A robot charges by backing against two sprung contacts in its station. We need the contact, which is the same for both poles.

Datum: the centre of its seat, a flat round pad 6 mm across that faces the rear, with a 1.7 mm pilot hole, 7 deep, for a 2.2 mm thread-forming screw; distances forward and up, in mm.
- The robot's flat plate stops about 19.5 forward of the seat, centred 30 up. It may stop 0.5 short of that.
- Between them is a wall, about 9 forward, with a window 12 wide and 17 high centred 30 up.
- A fixed rib 2 wide, 5.8 forward of the seat and from 32 up, can serve as a stop if someone pushes the robot hard.
- The supply lead is soldered on near the seat.

It carries 1.3 A at 20 V, with a contact force of at least 1 N, in a damp bay, several times a day for years. Each station has two: 200,000 a year.

Spring and conductor can be one strip. Phosphor bronze does both, and nickel plating protects it in the damp. A progressive die pierces, bends and cuts it off at this volume.

The strip is 9 mm wide and 0.46 mm thick. It rises from the seat, runs 21 mm forward through the window and turns up into a flat nose 13 mm high. The plate therefore presses it back about 1.5 mm. The stem bends at roughly 1 N/mm, which gives 1.5 N, and still 1 N if the robot stops 0.5 mm short.

A 12 mm tail runs back from the top of the nose and meets the rib after 3.2 mm of travel. There the force is about 3.2 N, 28 mm above the screw's head: 90 N mm over 9 × 0.46²/6 = 0.32 mm³ is 280 MPa, well below yield for spring-hard strip. One 2.5 mm hole takes the fixing screw.

The part in FreeCAD (millimetres):

```python
"""Contact leaf."""

import math
import FreeCAD as App
import Part
from FreeCAD import Vector

SCREW, SMALL_SCREW = 2.9, 2.2  # thread-forming screws for plastics
CLEARANCE = {SCREW: 3.2, SMALL_SCREW: 2.5}
CONTACT_T = 0.46
BAY_CONTACT_Z = 59
LEAF_W = 9
LEAF_Y = 105.5
LEAF_FOOT = 25
LEAF_SCREW_Z = 29
LEAF_REACH = 21
LEAF_FACE = 13
LEAF_TAIL = 12


def outline(points, radii, x):
    """A polygon with square corners across X, rounded by one radius for each corner."""
    corners = [Vector(x, y, z) for y, z in points]
    rounds = []
    for i, (corner, r) in enumerate(zip(corners, radii)):
        back = (corners[i - 1] - corner).normalize() * r
        ahead = (corners[(i + 1) % len(corners)] - corner).normalize() * r
        middle = corner + (back + ahead) * (1 - math.sqrt(0.5))
        rounds.append((corner + back, middle, corner + ahead))
    edges = []
    for i, (start, middle, end) in enumerate(rounds):
        edges.append(Part.LineSegment(rounds[i - 1][2], start).toShape())
        if radii[i]:
            edges.append(Part.Arc(start, middle, end).toShape())
    return Part.Face(Part.Wire(edges))


def make_contact_leaf():
    """A leaf behind the bay's wall, with a flat nose that stands out through it. The parked robot presses it back by about 1.5; a rib of the frame stops it well before it yields. The centre of its seat is at (0, 105.5, 29); Y points to the rear and Z up."""
    t, low, high, nose = CONTACT_T, BAY_CONTACT_Z - LEAF_FACE / 2, BAY_CONTACT_Z + LEAF_FACE / 2, LEAF_Y - LEAF_REACH
    points = [(LEAF_Y, LEAF_FOOT), (LEAF_Y + t, LEAF_FOOT), (LEAF_Y + t, low + t), (nose + t, low + t), (nose + t, high - t), (nose + LEAF_TAIL, high - t), (nose + LEAF_TAIL, high), (nose, high), (nose, low), (LEAF_Y, low)]
    radii = (0, 0, 3 * t, 2 * t, 2 * t, 0, 0, 3 * t, 3 * t, 2 * t)
    leaf = outline(points, radii, -LEAF_W / 2).extrude(Vector(LEAF_W, 0, 0))
    hole = Part.makeCylinder(CLEARANCE[SMALL_SCREW] / 2, 3 * t, Vector(0, LEAF_Y - t, LEAF_SCREW_Z), Vector(0, 1, 0))
    return leaf.cut(hole)


result = make_contact_leaf()
Part.show(result)
```
